Five wafers sit in a round plastic holder that is lowered by hand into the chamber of a critical point dryer, and the holder needs a handle that folds away; 40 are built a year. Measured from the holder's axis at the height of two opposite 2.5 mm holes, its neck has a radius of 53.5 mm, the open wafer pocket inside it 50.5 mm, a shelf round the neck lies 0.8 mm lower and reaches out to 56.5 mm, the chamber's wall stands at 57.15 mm, and the closed lid is 4 mm above. The handle swings up to lift 4 N, must leave the pocket free for loading when folded, and lives in alcohols and liquid CO2.

The handle must lift 4 N, yet fold into a space less than 4 mm wide between neck and chamber wall. A single 1.6 mm wire does both. Its half hoop has a centre-line radius of 55.5 mm, so folded down it lies on the shelf, 1.2 mm off the neck and 0.85 mm off the chamber's wall, and the pocket stays open.

The ends turn inward on a 2 mm radius, which brings them square into the holes. They stop at 51 mm, 0.5 mm short of the pocket.

Lifting bends the crown most: 2 N x 55.5 mm / 0.40 mm³ = 276 MPa at worst. Annealed 316L yields near 200 MPa and would stay bent, so I use hard-drawn wire. It also springs back after its ends are spread 2.5 mm a side to pass over the neck. 316L stands the alcohols and CO2, and electropolishing leaves a smooth surface near the wafers.

CAD program (CadQuery, mm):

```python
"""Holder handle. A wire bail, sprung into the holder's neck: it folds up to lift the holder, and lies outside the pocket."""

import math
import cadquery as cq


def polar(radius, angle):
    return (radius * math.cos(math.radians(angle)), radius * math.sin(math.radians(angle)))


BAIL_WIRE = 1.6
BAIL_R = 55.5
BAIL_BEND = 2
BAIL_END_R = 51


def bail_path():
    """A half hoop whose ends turn in along the y axis."""
    turn = 90 - math.degrees(math.asin(BAIL_BEND / (BAIL_R - BAIL_BEND)))
    knee = polar(BAIL_R - BAIL_BEND, turn)[1]
    return (
        cq.Workplane("XY")
        .moveTo(0, -BAIL_END_R)
        .lineTo(0, -knee)
        .tangentArcPoint(polar(BAIL_R, -turn), relative=False)
        .threePointArc((BAIL_R, 0), polar(BAIL_R, turn))
        .tangentArcPoint((0, knee), relative=False)
        .lineTo(0, BAIL_END_R)
        .wire()
    )


result = (
    cq.Workplane("XZ", origin=(0, -BAIL_END_R, 0))
    .circle(BAIL_WIRE / 2)
    .sweep(bail_path())
)
```
